A robot vacuum's side brush is a soft moulding with three arms, 120 degrees apart. It needs a hard centre to sit on the gearbox shaft. Heights are above the floor.

The shaft comes from above: a hexagon, 6 mm across flats, from a shoulder at 9.7 down to its end at 6.0. The end face may carry a gate stub up to 0.6 high, centred 2.55 mm off the axis. One 2.2 mm screw from below, head 4.2 by 1.8, holds the brush, and its head must not hang lower than the hub. The gearbox's bearing boss ends at 11.2. Stay 2 mm off the floor.

The soft ring, 24 mm outside, is moulded round this part from 2.6 to 7.5, with its arms at height 5. It must never slip or peel off. Peak torque is 0.12 N m at 150 rpm, with hair, grit and knocks on chair legs. 500,000 a year.

The soft ring cannot hold a hexagon or a screw, so the hub is PA6: tough under knocks, and able to stand the heat when the ring is moulded over it.

It is an 11.6 mm core from 2.6 to 9.7 mm, which leaves 2.3 mm outside the hexagon's corners at the socket's foot and 2.15 mm at its mouth. The socket is 6.05 mm across flats and widens a little upward, so it slides on easily. At 0.12 N m each flat takes about 120 ÷ (6 × 1.5) = 13 N, near its corner.

The shaft's end sits on a raised ring 3.6 mm across. Round it the socket goes 0.6 deeper, so the gate stub hangs free and the brush does not sit askew. The screw clamps a 1.6 mm web from below, its head sunk level with the hub's underside.

Three fins, 4 mm wide and 2 thick, reach out to 9.4 mm radius between the arms. The ring flows round them and is locked by shape, whether or not it bonds.

The part in build123d (millimetres):

```python
"""Side hub."""

import math
from functools import cache
from build123d import *

DRAFT = 0.6  # ribs, bosses and bores
SMALL = (2.2, 4.2, 1.8)
SMALL_CLEAR = 2.4
GATE_ROOM = 0.6  # room for what is left of a gate, beside a face that bears
SIDE_HEX = 6.0
SIDE_CORE = 11.6
SIDE_SEAT_D = 3.6  # the ring in the hub that the shaft's end sits on; the shaft's gate lies outside it
SIDE_HUB = 24.0
SIDE_HUB_Z = (2.6, 9.7)
SIDE_ARMS = 3


def sin(degrees):
    return math.sin(math.radians(degrees))


def cos(degrees):
    return math.cos(math.radians(degrees))


def tan(degrees):
    return math.tan(math.radians(degrees))


def polar(radius, angle, about=(0, 0)):
    return about[0] + radius * cos(angle), about[1] + radius * sin(angle)


CUT = Mode.SUBTRACT


def outline(points, r=0.0):
    """A polygon. A third number at a point, or r, rounds that corner."""
    face = Face(Wire.make_polygon([(p[0], p[1], 0) for p in points]))
    for p in points:
        if radius := p[2] if len(p) > 2 else r:
            face = face.fillet_2d(radius, [face.vertices().sort_by_distance((p[0], p[1], 0))[0]])
    return face


def rect(x0, x1, y0, y1, r=0.0):
    return outline([(x0, y0), (x1, y0), (x1, y1), (x0, y1)], r)


def hexagon(across):
    return outline([polar(across / 2 / cos(30), a) for a in range(0, 360, 60)])


def drafted(face, z0, z1, draft=DRAFT):
    """An outline at z0, extruded to z1 and narrowing on the way."""
    solid = Solid.extrude(face.face().moved(Pos(0, 0, z0)), (0, 0, z1 - z0))
    sides = [f for f in solid.faces() if abs(f.normal_at().Z) < 0.5]
    return solid.draft(sides, Plane((0, 0, z0), z_dir=(0, 0, z1 - z0)), draft) if draft else solid


def block(x0, x1, y0, y1, z0, z1, r=0.0, draft=DRAFT):
    return drafted(rect(*sorted((x0, x1)), *sorted((y0, y1)), r), z0, z1, draft)


def slab(x0, x1, y0, y1, z0, z1, r=0.0):
    return block(x0, x1, y0, y1, z0, z1, r, 0)


def turned(points, at=(0, 0), start=0, angle=360):
    """A profile of (radius, z) revolved about the upright through at."""
    return Solid.revolve(Plane.XZ * outline(points), angle, Axis.Z).moved(Location((*at[:2], 0), (0, 0, start)))


def rod(d, z0, z1, at=(0, 0)):
    return turned([(0, z0), (d / 2, z0), (d / 2, z1), (0, z1)], at)


def boss(d, root, tip, at=(0, 0)):
    """A drafted post, or a core pin, d across at its tip."""
    return turned([(0, root), (d / 2 + abs(tip - root) * tan(DRAFT), root), (d / 2, tip), (0, tip)], at)


SIDE_SEAT = SIDE_HUB_Z[0] + 3.4  # the shaft's end, in the hub
SIDE_ARM_Z = 5.0


def hub_body():
    """The hard hub's outside, with three fins that lock the soft ring to it."""
    low, high = SIDE_HUB_Z
    core = turned([(0, low), (SIDE_CORE / 2 - 0.1, low), (SIDE_CORE / 2, SIDE_ARM_Z), (SIDE_CORE / 2 - 0.1, high), (0, high)])
    return core.fuse(*(Rot(0, 0, 360 / SIDE_ARMS * (k + 0.5)) * slab(0, SIDE_HUB / 2 - 2.6, -2, 2, SIDE_ARM_Z - 1, SIDE_ARM_Z + 1, 0.8) for k in range(SIDE_ARMS)))


@cache
def make_side_hub():
    """Takes the shaft's hexagon and the screw."""
    low, high = SIDE_HUB_Z
    with BuildPart() as hub:
        add(hub_body())
        socket = drafted(hexagon(SIDE_HEX + 0.05), SIDE_SEAT - GATE_ROOM, high, -DRAFT) - rod(SIDE_SEAT_D, low, SIDE_SEAT)
        add([socket, rod(SMALL_CLEAR, low, high), boss(SMALL[1] + 0.6, low, SIDE_SEAT - 1.6)], mode=CUT)
    return hub.part


result = make_side_hub()
```
